A ring seals the lid of a pressure cooker against the pot. Heights are from the rim with the lid tight, radii from the axis.

- The lid's channel has a flat roof at height 8, from radius 129.7 to 136, measured to its corners, which are rounded to 3 mm. Its inner wall falls inward at 60° to the horizontal. Its outer wall is upright down to height 4.2, then leans in to radius 134.6 just above the rim.
- The pot's rim is flat from radius 129.5 to 134.
- Closing force on the ring: 2 kN in all before there is steam. At 110 kPa the steam pushes the lid up and leaves about 0.7 kN.
- Seals steam at 60 kPa in cooking, and up to 110 kPa in a fault, at 125 °C.
- Must hang in the lid when this is lifted, yet come out by hand for washing or replacement.
- Food contact; 30,000 a year.

Heat, food and hand replacement point to silicone, at 50 Shore A. 2 kN over an 823 mm circle is only 2.4 N per millimetre, so a broad flat ring would hardly be squeezed. I put the force on one narrow rib at radius 131, 3.6 mm wide at its root and rounded to 1.8 at the tip. The 0.7 kN left at 110 kPa is 0.85 N per millimetre, or 0.47 MPa over the tip's 1.8 mm. That is four times the steam's pressure, so the rib still seals.

The free height is 9.5 mm in an 8 mm space, which gives 1.5 mm or 16% of squeeze. The back, 5.4 mm thick, fills the channel and follows its sloping inner wall.

The outside follows the leaning wall, and the ring is made 0.6 mm larger in radius than its channel. It therefore springs out behind the lean and stays there without glue.

It is compression moulded. The mould parts at the widest places inside and outside, so no flash lies on the rib or the back.

The part in CadQuery (millimetres):

```python
"""Gasket. Drawn free: it is larger than the lid's channel, so that it springs out behind the leaning outer wall, and the rim presses 1.5 mm into its rib."""

from math import radians, tan
import cadquery as cq

LID_R, LID_T, LID_FILLET = 139, 3.04, 3
GROOVE_R, GROOVE_Z, GROOVE_SLOPE = 129.7, 8, 60  # the channel's inner corner, and the slope of its inner wall
CATCH_Z, CATCH_DEPTH = (4.2, 0.6), 1.8  # the channel's outer wall leans in between these heights, to a corner that is rounded in the lid
GASKET_H, GASKET_BACK, GASKET_TIGHT = 9.5, 5.4, 0.6
SEAL_R, RIB_ROOT, RIB_TIP = 131, 3.6, 1.8  # the sealing rib, which 2 kN squeeze by 1.5 mm


def outline(rows):
    """A face through the corners (u, v) or (u, v, radius)."""
    corners = [row[:2] for row in rows]
    face = cq.Sketch().polygon([*corners, corners[0]])
    for u, v, *radius in rows:
        if radius:
            face = face.reset().vertices(cq.selectors.NearestToPointSelector((u, v, 0))).fillet(radius[0])
    return face.reset()


def turned(rows):
    """A solid of revolution from its half section (r, z)."""
    return cq.Workplane("XZ").placeSketch(outline(rows)).revolve(360, (0, 0, 0), (0, 1, 0))


GROOVE_RISE = tan(radians(GROOVE_SLOPE))
LID_BORE = LID_R - LID_T

back, low, (high, deep) = GROOVE_Z - GASKET_BACK, GROOVE_Z - GASKET_H, CATCH_Z
inner, heel = GROOVE_R - (GASKET_BACK - 1) / GROOVE_RISE, LID_BORE - CATCH_DEPTH * (high - back) / (high - deep)
section = [(GROOVE_R, GROOVE_Z, LID_FILLET), (inner, back + 1), (inner, back, 0.5),
           (SEAL_R - RIB_ROOT / 2, back, 1), (SEAL_R - RIB_TIP / 2, low, 0.9), (SEAL_R + RIB_TIP / 2, low, 0.9), (SEAL_R + RIB_ROOT / 2, back, 1),
           (heel, back, 0.5), (LID_BORE, high, LID_FILLET), (LID_BORE, GROOVE_Z, LID_FILLET)]

result = turned([(r + GASKET_TIGHT, *rest) for r, *rest in section])
```
